On the 2 mm knurled shaft of a small DC motor, this pinion drives the first gear of a toy's wheel drive at up to 12,500 rpm and 1.9 mN·m. Its mate has 34 teeth of module 0.5, 20 degrees, with a profile shift of −0.3 and a face 1.9 mm wide, on an axis 11 mm from the motor's; the pinion is already on the shaft when the motor is fitted, and must pass through the 6.2 mm seat of the motor's boss. Grease is applied once, the gearbox is closed, and 200,000 pinions are needed a year.

A centre distance of 11 mm at module 0.5 means 44 teeth in all, so the pinion has 10. So few teeth are badly undercut at the root; a shift of +0.3 thickens them and balances the mate's −0.3.

With that shift the tips would stand at 6.3 mm and jam in the seat. I top them at 6.0 mm, which leaves 0.1 mm all round. About 1.25 pairs of teeth stay in contact on average, so the drive still runs on without a gap.

The load is slight: 1.9 mN·m at a 2.5 mm radius is 0.8 N on the teeth. Acetal carries that and runs quietly with little grease. The pinion is 2.4 mm long, to cover the mate's 1.9 mm face with some end play. Its 1.95 mm bore presses onto the knurl, with about 1 mm of wall up to the tooth roots. It is injection moulded.

The part in CadQuery (millimetres):

```python
"""Motor pinion."""

import math
import cadquery as cq

MODULE, SHIFT, BACKLASH = 0.5, 0.3, 0.05
MOTOR_TEETH = 10
MOTOR_PINION_D = 6
PIN_D = 2


def teeth(count, shift, outside=math.inf):
    """The outline of a 20 degree involute gear with a tooth on x."""
    pitch, pressure = MODULE * count / 2, math.radians(20)
    base, tip, root = pitch * math.cos(pressure), min(pitch + MODULE * (1 + shift), outside / 2), pitch - MODULE * (1.25 - shift)

    def flank(r, k, side):
        roll = math.acos(min(base / r, 1))
        half = (MODULE * (math.pi / 2 + 2 * shift * math.tan(pressure)) - BACKLASH) / (2 * pitch) + math.tan(pressure) - pressure - math.tan(roll) + roll
        angle = k * 2 * math.pi / count + side * half
        return r * math.cos(angle), r * math.sin(angle)

    foot = max(base, root)
    middle = (foot + tip) / 2
    outline = cq.Workplane("XY").moveTo(*flank(foot, 0, -1))
    for k in range(count):
        outline = (
            outline.threePointArc(flank(middle, k, -1), flank(tip, k, -1))
            .lineTo(*flank(tip, k, 1))
            .threePointArc(flank(middle, k, 1), flank(foot, k, 1))
        )
        if root < foot:
            outline = outline.lineTo(*flank(root, k, 1))
        outline = outline.lineTo(*flank(root, k + 1, -1))
        if root < foot:
            outline = outline.lineTo(*flank(foot, k + 1, -1))
    return outline.close()


pinion = (
    teeth(MOTOR_TEETH, SHIFT, MOTOR_PINION_D)
    .extrude(2.4)
    .faces(">Z")
    .workplane(origin=(0, 0, 0))
    .hole(PIN_D - 0.05)
)

result = pinion
```
